Customers choose their own welding torch, so an adapter goes between the robot's tool flange and the torch's collision sensor. The flange is 74 mm across with a 50 mm bore, six M4 threads on a 58 mm circle, and a 4 mm dowel standing 5 mm proud on the same circle, midway between two of them. The sensor has an 86 mm flange, a 44 mm spigot 3 mm long and four M4 screws on 75 mm, reaching 8 mm into the adapter. A 26 mm hose passes through the middle. The twist axis peaks at 45 N m, and the torch weighs up to 8 kg. Spatter falls on it; 50 are needed a year.

Both neighbours are round and centred, so the adapter is a turned ring; 6061-T6 keeps the arm's end light. A new torch then needs only a new lathe part.

The flange's outside is the pilot: a 3 mm deep skirt fits over its 74 mm diameter with 0.04 mm of play. At the other face the 44 mm bore takes the sensor's spigot and passes the hose with 9 mm to spare all round.

The body is 16 mm thick. That lets six M4 heads sit in 6 mm deep counterbores, 2 mm below the sensor's face, and still leaves 10 mm under them, and it gives the sensor's screws 10 mm of thread. These sit at 45°, between the counterbores.

Friction carries the twist. At about 3 kN a screw and 0.15, the inner six hold 6 × 3,000 × 0.15 × 0.029 = 78 N m and the outer four 68 N m, against 45. The dowel only sets the angle, in a 4.1 mm hole.

The model, in OpenSCAD:

```openscad
// Torch mount.

$fn = 96;
eps = 0.01;

// M4 screws
SIZE = 4;
PITCH = 0.7;
CLEAR = 4.5;
SINK = 8.2;

SLIP = 0.04;
FLANGE_CIRCLE = 58;
FLANGE_DOWEL = 4;

// Points on a bolt circle, evenly spaced.
function bolt_circle(count, across, first = 0) =
    [for (k = [0 : count - 1])
        let (a = first + 360 * k / count)
        across / 2 * [cos(a), sin(a)]];

FLANGE_SCREWS = bolt_circle(6, FLANGE_CIRCLE);
FLANGE_DOWEL_AT = bolt_circle(1, FLANGE_CIRCLE, 30);

// Diameter, z and, where there is one, chamfer.
TORCH_MOUNT = [
    [44, 16, 1],
    [86, 16, 1],
    [86, -3, 1],
    [74 + SLIP, -3, 0.3],
    [74 + SLIP, 0],
    [44, 0, 1]
];
TORCH_SCREWS = bolt_circle(4, 75, 45);
TORCH_SEAT = 16;

module drill(across, low, high, at) {
    for (p = at)
        translate([p[0], p[1], low])
            cylinder(d = across, h = high - low);
}

// A blind thread; its core hole goes three pitches deeper.
module tap(mouth, end, at) {
    drill(SIZE, end, mouth + eps, at);
    drill(SIZE - PITCH, end - 3 * PITCH, mouth, at);
}

module counterbore(mouth, floor, end, at) {
    drill(SINK, floor, mouth + eps, at);
    drill(CLEAR, end - eps, mouth, at);
}

function unit(v) = v / norm(v);

// A profile as (radius, z) points, its chamfers drawn out.
function chamfered(profile) =
    let (points = [for (p = profile) [p[0] / 2, p[1]]], n = len(points))
    [for (k = [0 : n - 1])
        for (step = len(profile[k]) > 2 ? [-1, 1] : [0])
            step == 0
                ? points[k]
                : points[k] + profile[k][2] * unit(points[(k + step + n) % n] - points[k])];

module turned(profile) {
    rotate_extrude($fn = 192)
        polygon(chamfered(profile));
}

difference() {
    turned(TORCH_MOUNT);
    counterbore(TORCH_SEAT, 10, 0, FLANGE_SCREWS);
    drill(FLANGE_DOWEL + 0.1, -eps, TORCH_SEAT + eps, FLANGE_DOWEL_AT);
    tap(TORCH_SEAT, TORCH_SEAT - 10, TORCH_SCREWS);
}
```
